In our measuring machine an air cylinder carries the weight of a vertical slide. The cylinder moves with the slide; its piston hangs still from the top of the frame. Your part is what it hangs by.

Measure upwards from the piston's lower face:

- Piston: 0 to 16 mm, tapped M5 right through, with an M5 lock nut 4.7 mm thick beneath it.
- Floating joint: its lower face is at 688 mm, with an M5 thread for 7 mm of engagement and the same lock nut below it.
- Cylinder gland: a bronze bore of 5.03 mm that seals by its gap alone. As the slide travels, it sweeps from 48 to 669 mm.

The pull is 108 N in service and 188 N if the full 0.4 MPa reaches the cylinder. There is no push. The air may be slightly damp. 200 a year.

The rod only pulls, so it cannot buckle, and strength is no issue: 188 N on the M5 thread's 14.2 mm² is 13 MPa. The gland decides the design. It needs a smooth, round surface with 0.03 mm of clearance, over its whole sweep.

Ground 5 mm stainless 304 rod comes with that surface and withstands damp air. It is cut to 702 mm and threaded M5 at both ends, with no other machining.

The lower thread is 26 mm long: 7 mm below the piston for the lock nut, 16 mm through it and 3 mm to spare. It ends at 19 mm, 29 mm below the gland's lowest point. The upper thread is 15 mm long, for 7 mm in the joint, the nut and some adjustment. It starts at 680 mm, 11 mm above the gland's highest point. No thread therefore enters the seal, where it would leak and scrape.

CAD program (FreeCAD, mm):

```python
"""Balance rod. z = 0 is its lower end, 7 mm below the piston's lower face; z points up."""

import FreeCAD as App
import Part
from FreeCAD import Vector

Z = Vector(0, 0, 1)
POST_Z = (-20, 1115)
BALANCE_ROD_D = 5
PISTON_Z = 405
ROD_JOINT_L = 22
ROD_IN_JOINT = 7
ROD_UNDER_PISTON = 7
BALANCE_ROD_L = POST_Z[1] - ROD_JOINT_L + ROD_IN_JOINT - PISTON_Z + ROD_UNDER_PISTON

rod = Part.makeCylinder(BALANCE_ROD_D / 2, BALANCE_ROD_L, Vector(0, 0, 0), Z)

result = rod
Part.show(result)
```
